If the software limit fails, a welding robot's lower arm swings forward and down on to a polyurethane buffer. This part holds that buffer on the turning column.

Datum: the buffer's axis and its seat, y backward, z up from the milled rim.

- Buffer: 45 mm across, M8 stud 12 long, axis at z 41.
- Rim: M10 threads at x 12, y 38 and x −12, y 54; a 10 mm dowel at x 14, y 59, standing 10 mm proud.
- Push: the drive's peak of 2,770 N m, plus about 400 from the arm's weight, at 297 mm gives 10.7 kN straight backward.
- Room, through a tray and a cover that must not be touched: 54 wide, y −2 to 72, 64 high.
- Rare blows; spatter and dust.
- 400 a year.

A push of 10.7 kN, 41 mm above the rim, tries to tip the block backward. So it is an L: an upright wall 24 mm thick behind the buffer, and a foot 18 mm thick running back under the screws. Overall it is 50 × 70 × 63 mm, 2 mm clear of tray and cover at the sides and ends, and 1 mm at the top.

The foot is weakest at the first screw. With the whole counterbore's width left out, 10,700 × 32 / (32 × 18² / 6) = 198 MPa in bending, and the push itself adds 10,700 / (32 × 18) = 19 in compression. Together that is 217, just over the 215 of S235 this thick, so the foot's top face may just yield. The whole section gives way only at 215 × 32 × 18² / 4 = 557 N m, against 342 here. That is enough for a last-resort stop, though a real blow has to be tried. The wall sees only about 51 MPa.

Two M10 screws hold it down, their heads sunk 7 mm. The dowel can take the shear alone: 10,700 / 78.5 = 136 MPa.

It is milled from bright bar, since one step and a few holes are all it needs, then powder-coated, with the underside, the screws' seats, the dowel hole and the buffer's thread and seat masked.

The part in CadQuery (millimetres):

```python
"""Buffer block, drawn where it stands on the robot: the buffer's axis is at x = -140, its seat at y = -167 and the rim at z = 187."""

import math
import cadquery as cq

FLOATING = 0.03  # the play of a bearing's free ring, and of a dowel in the part that comes off
PITCH = {8: 1.25}
CLEARANCE = {10: 11}
COUNTERBORE = {10: 18}
DRILL_POINT = 140

RIM_FACE = 187
BUFFER_AT, BLOCK_WIDE, BLOCK_FRONT, BLOCK_LONG, BLOCK_HIGH, BLOCK_FOOT, BLOCK_WALL, BLOCK_SUNK = (-140, 228), 50, -167, 70, 63, 18, 24, 7
BLOCK_SCREWS, BLOCK_DOWELS = [(-128, -129), (-152, -113)], [(-126, -108)]

# the block with its step, seen from the side
block = (
    cq.Workplane("YZ", origin=(BUFFER_AT[0] - BLOCK_WIDE / 2, 0, 0))
    .polyline([
        (BLOCK_FRONT, RIM_FACE),
        (BLOCK_FRONT + BLOCK_LONG, RIM_FACE),
        (BLOCK_FRONT + BLOCK_LONG, RIM_FACE + BLOCK_FOOT),
        (BLOCK_FRONT + BLOCK_WALL, RIM_FACE + BLOCK_FOOT),
        (BLOCK_FRONT + BLOCK_WALL, RIM_FACE + BLOCK_HIGH),
        (BLOCK_FRONT, RIM_FACE + BLOCK_HIGH),
    ])
    .close()
    .extrude(BLOCK_WIDE)
)

# screw holes and dowel hole, down through the foot
foot = cq.Workplane("XY", origin=(0, 0, RIM_FACE + BLOCK_FOOT))
block = (
    block.copyWorkplane(foot)
    .pushPoints(BLOCK_SCREWS)
    .cboreHole(CLEARANCE[10], COUNTERBORE[10], BLOCK_SUNK)
    .copyWorkplane(foot)
    .pushPoints(BLOCK_DOWELS)
    .hole(10 + FLOATING)
)

# buffer stud: M8, 15 deep, with the drill's point at the bottom
size, depth = 8, 15
r = 6.8 / 2
drilled = depth + 2 * PITCH[size]
tip = drilled + r / math.tan(math.radians(DRILL_POINT / 2))
buffer_stud = (
    cq.Workplane("XY", origin=(BUFFER_AT[0], BLOCK_FRONT, BUFFER_AT[1]))
    .polyline([(0, 0), (size / 2, 0), (size / 2, depth), (r, depth), (r, drilled), (0, tip)])
    .close()
    .revolve(360, (0, 0, 0), (0, 1, 0))
)

result = block.cut(buffer_stud)
```
